Nine of these contacts stand in the signal receptacle of a servo motor, 3 × 3 at 2 mm pitch, and seven of them carry encoder data, 3.6 V from a backup battery and a 5 V, 0.1 A supply from the cable plug to wires inside. Plastic is moulded round each one from 1.2 mm above to 3 mm below the underside of the receptacle's flange; above that the plug needs a 0.6 mm square pin 4.4 mm long, and below it a wire is joined to the free end, with up to 4 mm of room. Plugging must not push or pull the contact through the plastic, the small signals need a contact face that stays clean for years, and the yearly quantity is 450,000.

A square pin can be blanked straight from strip as thick as the pin is wide, so I stamp it from 0.6 mm phosphor bronze with no bends. Bronze is stiff enough for a slim pin, and gold plating keeps the contact resistance low for small signals.

The pin is 12.1 mm long: 4.4 mm for the plug, 4.2 mm in the plastic and 3.5 mm free for the wire.

Within the plastic the sides swell to a barb 1.1 mm wide over a length of 1.5 mm. It slopes both ways, so the moulding locks the contact against pushing and pulling alike. At 2 mm pitch, neighbouring barbs still have 0.9 mm of plastic between them. Both ends have rounded corners, which at the upper end lead the pin into the plug's socket.

The model, in CadQuery:

```python
"""Encoder contact."""

import cadquery as cq

BOND = 0.05
SIGNAL_FLANGE = (24.8, 17.4, 1.2)
PIN_T = 0.6
PIN_UP = 4.4
PIN_DOWN = 6.5
PIN_BARB = (1.1, 1.5)


def pin_corners():
    """An encoder contact in its flat, Y up from the underside of the receptacle's flange; its barb lies in the plastic just below that."""
    half, top, (barb, barb_l) = PIN_T / 2, SIGNAL_FLANGE[2] + PIN_UP, PIN_BARB
    side = [(half, -PIN_DOWN), (half, -barb_l), (barb / 2, -barb_l / 2), (half, 0), (half, top)]
    return side + [(-x, y) for x, y in side[::-1]]


def make_encoder_contact():
    half = PIN_T / 2
    return (
        cq.Workplane("XY")
        .polyline(pin_corners())
        .close()
        .extrude(PIN_T)
        # the barb's corners
        .edges("|Z")
        .edges("not (<Y or >Y)")
        .fillet(half)
        # the two ends
        .edges("|Z")
        .edges("<Y or >Y")
        .fillet(half - BOND)
    )


result = make_encoder_contact()
```
